A 2 kW servo motor hangs from its machine by this end shield, which also locates the shaft. All z are from the mounting face, positive into the motor.

- Machine side: flange 130 square, pilot 110 h7 standing out 6, four 9 mm holes on a 145 circle at the diagonals. M8 heads, 13 wide, bear on the flange from behind.
- Bearing 30 x 62 x 16 at z = 4 to 20, held both ways: 633 N radial, 228 N axial with preload.
- Housing: end face at z = 18, bore 118, sealed joint. Four M6 x 25 enter from the machine side at (56.5, 38), repeated every 90°.
- Windings begin at z = 27.2, between radii 38 and 56; the rotor's 66 mm core end begins at z = 34.
- An optional 30 x 47 x 7 shaft seal, with a holder on three M4 on a 76 circle.
- Coolant mist outside. 20,000 a year.

The flange must be sound where it is machined, so it is gravity die-cast in A356 with 1 mm of stock, then turned from both sides.

The flange is 11.5 thick. The M6 heads sink 6.5 deep, half a millimetre below the mounting face, so the motor sits flat.

The bearing seat is 61.99, with a shoulder at z = 4 and a retaining-ring groove behind the bearing. An O-ring in the seat keeps the outer ring from creeping when the aluminium is warm. The bearing hub reaches to z = 31.5 inside the ring of windings, and stays 2.5 mm off the rotor. Six 3 mm ribs tie it to the rim.

A 117.94 spigot, 9 long, centres the housing and carries an O-ring. It takes the side load, since the screw holes leave only 1.9 mm of wall in the step behind the flange. The seal seat is 47 wide and 7 deep, and the holder's M4 holes are blind.

CAD program (FreeCAD, mm):

```python
"""Front shield."""

from math import atan2, cos, degrees, radians, sin, sqrt, tan

import FreeCAD as App
import Part
from FreeCAD import Vector

POUR_STOCK = 1
ROOT_R, POUR_R = 0.8, 1.5  # inside corners of the casting: in the pilot's recess, and elsewhere
DRAFT, CORE_DRAFT = 1.0, 2.0  # degrees
LEAD_IN = 0.5  # chamfer of bores, spigots and seats
SHIELD_PLAY = 0.06
SEAT_FIT = 0.01
CLEAR = {3: 3.4, 4: 4.5, 6: 6.6}  # clearance holes, ISO 273
PITCH = {3: 0.5, 4: 0.7, 6: 1.0}  # ISO 261, coarse
PILOT_FACE = -6
FLANGE_T = 11.5
HOUSING_FRONT = 18
FLANGE, FLANGE_R, FLANGE_EDGE = 130, 13.5, 1
MOUNT_PCD, MOUNT_D, PILOT_D = 145, 9, 110
RIM_D, STEP_D, STEP_Z, FLOOR_Z = 102, 89, -4.5, -3
COLLAR_D, BOSS_D = 66, 56
SEAL_D, SEAL_FLOOR, LIP_D = 47, 1, 42  # seat for an optional 30 x 47 x 7 lip seal, DIN 3760
HOLDER_PCD, HOLDER_ANGLES, HOLDER_M, HOLDER_DEPTH = 76, (0, 120, 240), 4, 8  # three holes for a seal holder
WEB_Z, FRONT_ROOM_D, FRONT_HUB_D, FRONT_HUB_END = 1.5, 109, 72, 31.5
RIB_T, FRONT_RIB_TOP, TAP_BOSS_D = 3, 13, 9
RIB_SINK = 1  # ribs and tap bosses start this far inside the web
TIE_AT = (56.5, 38)
TIE_M = 6
TIE_HEAD_D = 11
TIE_HEAD_DEPTH = 6.5
BODY, ARM, ARM_R, BARREL_D, BARREL_BLEND = 129, 86, 3.5, 130, 2
FRONT_BORE = 118
FRONT_SPIGOT_L = 9
GLAND_W = 2.7
GLAND_DEPTH = 1.6
GLAND_FROM_END = 3.5
FRONT_BEARING, FRONT_BEARING_Z = (30, 62, 16), 4  # 6206
SEAT_GLAND_W = 2.1
SEAT_GLAND_DEPTH = 1.2
BORE_RING = (65, 2, 5)  # DIN 472, 62 mm
RING_PLAY = 0.1


def lean(height, angle=DRAFT):
    return height * tan(radians(angle))


def polar(radius, angle):
    return radius * cos(radians(angle)), radius * sin(radians(angle))


def turn(point, angle):
    x, y = polar(1, angle)
    return point[0] * x - point[1] * y, point[0] * y + point[1] * x


def circle_of(pcd, angles):
    return [polar(pcd / 2, a) for a in angles]


DIAGONALS = (45, 135, 225, 315)
TIES = [turn(TIE_AT, a) for a in range(0, 360, 90)]


def line(a, b):
    return Part.LineSegment(a, b).toShape()


def arc(a, b, c):
    return Part.Arc(a, b, c).toShape()


def rounded(points, radii):
    """A closed wire through the points, each corner rounded to its radius (0 leaves it sharp)."""
    corners = []
    for i, (p, r) in enumerate(zip(points, radii)):
        if not r:
            corners.append((p,))
            continue
        u = (points[i - 1] - p).normalize()
        v = (points[(i + 1) % len(points)] - p).normalize()
        half = u.getAngle(v) / 2
        reach = r / tan(half)
        middle = p + (u + v).normalize() * (r / sin(half) - r)
        corners.append((p + u * reach, middle, p + v * reach))
    edges = []
    for i, corner in enumerate(corners):
        if len(corner) == 3:
            edges.append(arc(*corner))
        edges.append(line(corner[-1], corners[(i + 1) % len(corners)][0]))
    return Part.Wire(edges)


def revolved(profile):
    """Revolve a half section round the Z axis; its points are (radius, z) or (radius, z, corner radius)."""
    wire = rounded([Vector(p[0], 0, p[1]) for p in profile], [p[2] if len(p) > 2 else 0 for p in profile])
    turned = Part.Face(wire).revolve(Vector(0, 0, 0), Vector(0, 0, 1), 360)
    return Part.makeSolid(turned.Shells[0])  # makeSolid turns the shell's faces outward


def groove(r, root, z0, z1):
    return [(r, z0), (root, z0), (root, z1), (r, z1)]


def flange_outline(z):
    inset = lean(z + POUR_STOCK)
    h = FLANGE / 2 - inset
    return rounded([Vector(h, -h, z), Vector(h, h, z), Vector(-h, h, z), Vector(-h, -h, z)], [FLANGE_R - inset] * 4)


def cross(z):
    """The body's outline: four arms round a barrel, which leave the corners free for the mounting bolts."""
    inset = lean(z + POUR_STOCK)
    size = FLANGE - 2 * inset
    grow = size - BODY
    end, side, r = size / 2, (ARM + grow) / 2, ARM_R + grow / 2
    barrel, blend = (BARREL_D + grow) / 2, BARREL_BLEND + inset
    # centre of the blend between arm and barrel
    y = side + blend
    x = sqrt((barrel + blend) ** 2 - y ** 2)
    direction = degrees(atan2(y, x))
    corner = polar(r, 45)
    middle = polar(blend, (direction - 270) / 2)
    flank = [(end, side - r), (end - r + corner[0], side - r + corner[1]), (end - r, side),
             (x, side), (x + middle[0], y + middle[1]), polar(barrel, direction)]
    quarter = [(end, r - side), *flank, polar(barrel, 45), *[(b, a) for a, b in reversed(flank)]]
    edges = []
    for angle in range(0, 360, 90):
        p = [Vector(*turn(q, angle), z) for q in quarter]
        edges += [line(p[0], p[1]), arc(p[1], p[2], p[3]), line(p[3], p[4]), arc(p[4], p[5], p[6]),
                  arc(p[6], p[7], p[8]), arc(p[8], p[9], p[10]), line(p[10], p[11]), arc(p[11], p[12], p[13])]
    return Part.Wire(edges)


def rib(inner, outer, angle):
    sections = []
    for z in (WEB_Z - RIB_SINK, FRONT_RIB_TOP):
        inset = lean(z - WEB_Z, CORE_DRAFT)
        x0, x1, y = inner + inset, outer - inset, RIB_T / 2 - inset
        corners = [(x0, -y), (x1, -y), (x1, y), (x0, y), (x0, -y)]
        sections.append(Part.makePolygon([Vector(*turn(c, angle), z) for c in corners]))
    return Part.makeLoft(sections, True, True)


def seat_gland(bearing, z):
    """Root radius and both flanks of the O-ring's groove round the middle of a bearing."""
    middle = z + bearing[2] / 2
    return bearing[1] / 2 + SEAT_GLAND_DEPTH, middle - SEAT_GLAND_W / 2, middle + SEAT_GLAND_W / 2


def tap_drill(m, thread):
    """A blind tapped hole, its mouth at z = 0 and its point toward +z."""
    core, depth = (m - PITCH[m]) / 2, drill_depth(m, thread)
    return [(0, 0), (m / 2, 0), (m / 2, thread), (core, thread), (core, depth), (0, depth + core * tan(radians(20)))]


def drill_depth(m, thread):
    return thread + 3 * PITCH[m]


FRONT_SEAT_R = (FRONT_BEARING[1] - SEAT_FIT) / 2
FRONT_RING_Z = FRONT_BEARING_Z + FRONT_BEARING[2]
FRONT_SPIGOT_R, FRONT_SPIGOT_END = (FRONT_BORE - SHIELD_PLAY) / 2, HOUSING_FRONT + FRONT_SPIGOT_L
FRONT_GLAND_Z = FRONT_SPIGOT_END - GLAND_FROM_END
RELIEF_R, RELIEF = FRONT_SEAT_R - 4, 0.5  # keeps the shoulder off the bearing's seal
PILOT_TURNED = [(PILOT_D / 2 - LEAD_IN, PILOT_FACE), (PILOT_D / 2, PILOT_FACE + LEAD_IN), (PILOT_D / 2, 0)]
SEAL_SEAT_TURNED = [(SEAL_D / 2 + LEAD_IN, PILOT_FACE), (SEAL_D / 2, PILOT_FACE + LEAD_IN), (SEAL_D / 2, SEAL_FLOOR)]
FRONT_SEAT_TURNED = [(FRONT_SEAT_R, FRONT_BEARING_Z), (RELIEF_R, FRONT_BEARING_Z), (RELIEF_R - RELIEF, FRONT_BEARING_Z - RELIEF),
                     (LIP_D / 2, FRONT_BEARING_Z - RELIEF), (LIP_D / 2, SEAL_FLOOR)]
FRONT_GLAND = (FRONT_BORE / 2 - GLAND_DEPTH, FRONT_GLAND_Z - GLAND_W / 2, FRONT_GLAND_Z + GLAND_W / 2)
BORE_RING_GROOVE = (BORE_RING[0] / 2, FRONT_RING_Z, FRONT_RING_Z + BORE_RING[1] + RING_PLAY)
FRONT_SEAT_GLAND = seat_gland(FRONT_BEARING, FRONT_BEARING_Z)

step, deep = lean(STEP_Z - PILOT_FACE, 8), lean(FRONT_HUB_END - WEB_Z, CORE_DRAFT)

# pilot with its stepped recess and boss
recess = [(BOSS_D / 2, PILOT_FACE), (BOSS_D / 2 + step, STEP_Z, ROOT_R), (COLLAR_D / 2, STEP_Z), (COLLAR_D / 2 + step, FLOOR_Z, ROOT_R),
          (STEP_D / 2 - step, FLOOR_Z, ROOT_R), (STEP_D / 2, STEP_Z), (RIM_D / 2 - step, STEP_Z, ROOT_R), (RIM_D / 2, PILOT_FACE)]
# spigot, and the room for the end windings round the bearing hub
spigot = [(FRONT_SPIGOT_R, 0), (FRONT_SPIGOT_R, HOUSING_FRONT), *groove(FRONT_SPIGOT_R, *FRONT_GLAND),
          (FRONT_SPIGOT_R, FRONT_SPIGOT_END - LEAD_IN), (FRONT_SPIGOT_R - LEAD_IN, FRONT_SPIGOT_END)]
room = [(FRONT_ROOM_D / 2 + lean(FRONT_SPIGOT_END - WEB_Z, CORE_DRAFT), FRONT_SPIGOT_END), (FRONT_ROOM_D / 2, WEB_Z, POUR_R),
        (FRONT_HUB_D / 2 + deep, WEB_Z, POUR_R), (FRONT_HUB_D / 2, FRONT_HUB_END)]
bore = [(FRONT_SEAT_R + LEAD_IN, FRONT_HUB_END), (FRONT_SEAT_R, FRONT_HUB_END - LEAD_IN),
        *reversed(groove(FRONT_SEAT_R, *BORE_RING_GROOVE)), *reversed(groove(FRONT_SEAT_R, *FRONT_SEAT_GLAND)),
        *FRONT_SEAT_TURNED, *reversed(SEAL_SEAT_TURNED)]
core = revolved([*PILOT_TURNED, *spigot, *room, *bore, *recess])

ribs = [rib(FRONT_HUB_D / 2 - 1, FRONT_ROOM_D / 2 + 2, a) for a in range(0, 360, 60)]
core = core.multiFuse(ribs).removeSplitter()
boss = Part.makeCone(TAP_BOSS_D / 2 + lean(RIB_SINK, CORE_DRAFT), TAP_BOSS_D / 2 - lean(FRONT_RIB_TOP - WEB_Z, CORE_DRAFT),
                     FRONT_RIB_TOP - WEB_Z + RIB_SINK, Vector(0, 0, WEB_Z - RIB_SINK))
tapped_hole = revolved(tap_drill(HOLDER_M, HOLDER_DEPTH))
holders = circle_of(HOLDER_PCD, HOLDER_ANGLES)
core = core.multiFuse([boss.translated(Vector(x, y, 0)) for x, y in holders]).removeSplitter()
for x, y in holders:
    core = core.cut(tapped_hole.translated(Vector(x, y, FLOOR_Z)))

# flange and body round the core
flange = Part.makeLoft([flange_outline(0), flange_outline(FLANGE_T)], True, True)
flange = flange.makeFillet(FLANGE_EDGE, [e for e in flange.Edges if abs(e.CenterOfMass.z - FLANGE_T) < 0.01])
body = Part.makeLoft([cross(0), cross(HOUSING_FRONT)], True, True)
plate = flange.fuse(body).removeSplitter()
plate = plate.cut(Part.makeCylinder(FRONT_SPIGOT_R, HOUSING_FRONT))
for x, y in circle_of(MOUNT_PCD, DIAGONALS):
    plate = plate.cut(Part.makeCylinder(MOUNT_D / 2, FLANGE_T, Vector(x, y, 0)))
for x, y in TIES:
    plate = plate.cut(Part.makeCylinder(TIE_HEAD_D / 2, TIE_HEAD_DEPTH, Vector(x, y, 0)))
    plate = plate.cut(Part.makeCylinder(CLEAR[TIE_M] / 2, HOUSING_FRONT, Vector(x, y, 0)))

result = plate.fuse(core).removeSplitter()
Part.show(result)
```
